A therapist sets how much torque a training machine may put on a wrist, with a four-position rotary switch. This part shows which position is chosen.

It lies flat on the outside of a metal wall, under the switch's own nut. The switch has a 10 mm threaded bush. A locating peg, 2.8 mm across, sits 10.5 mm below the bush's centre and stands 0.3 mm out of the wall. Wall and part share the bush with the nut, which leaves up to 4 mm for this part.

The knob is 20 mm across with a pointer line. Its four positions are 30° apart, centred on straight up, and torque rises clockwise. The order must be readable without knowing a language, and must survive years of wiping with disinfectant. 20 a year.

Marks have to outlast the wiping, so they are engraved, not printed, in 304 stainless. The same laser engraves and cuts the part, which suits 20 a year.

It is a disc 40 mm across and 1 mm thick, so a ring 10 mm wide shows round the knob. Four lines start 12 mm from the centre, just outside the knob, at 30° steps. They are 3, 4, 5 and 6 mm long, clockwise: a longer line means more torque, with no words. Each is 0.3 mm wide and 0.3 deep. The laser leaves the rim's front edge sharp, where fingers and wiping hands meet it, so it is broken by 0.3 mm after cutting.

The centre hole is 10.2 mm for the bush. A 3.1 mm hole 10.5 mm below it fits over the peg, so the disc lies flat only with its lines at the top. Face down it fits too, but then no lines show. The peg enters by just 0.3 mm; it sets the angle, and the nut's clamping holds it.

The model, in CadQuery:

```python
"""Dial."""

import cadquery as cq

SELECTOR_WAYS = 4
SELECTOR_STEP = 30  # degrees
SELECTOR_BUSH = (10, 8)  # M10 x 0.75
SELECTOR_PEG = (10.5, 2.8)  # from the axis, diameter
SELECTOR_HOLES = [(0, SELECTOR_BUSH[0] + 0.2), (SELECTOR_PEG[0], SELECTOR_PEG[1] + 0.3)]  # below the axis, diameter
DIAL = (40, 1)
DIAL_TICK = (12, 3, 0.3)  # from the axis, length of the first, width and depth; each next one is 1 longer
EDGE_BREAK = 0.3  # on the rim's front edge, which fingers and wiping hands meet
SELECTOR_TURN = SELECTOR_STEP * (SELECTOR_WAYS - 1)
DIAL_TICKS = [(180 + SELECTOR_TURN / 2 - SELECTOR_STEP * k, DIAL_TICK[1] + k) for k in range(SELECTOR_WAYS)]  # angle, length

# +x points down; the switch's peg sets its angle, and the torque rises clockwise
dial = cq.Workplane("XY").circle(DIAL[0] / 2).extrude(DIAL[1]).faces(">Z").edges().chamfer(EDGE_BREAK)
for below, d in SELECTOR_HOLES:
    dial = dial.faces(">Z").workplane(origin=(0, 0, DIAL[1])).moveTo(below, 0).hole(d)
for angle, length in DIAL_TICKS:
    tick = (
        cq.Workplane("XY")
        .box(length, DIAL_TICK[2], DIAL_TICK[2], centered=(False, True, False))
        .translate((DIAL_TICK[0], 0, DIAL[1] - DIAL_TICK[2]))
        .rotate((0, 0, 0), (0, 0, 1), angle)
    )
    dial = dial.cut(tick)

result = dial
```
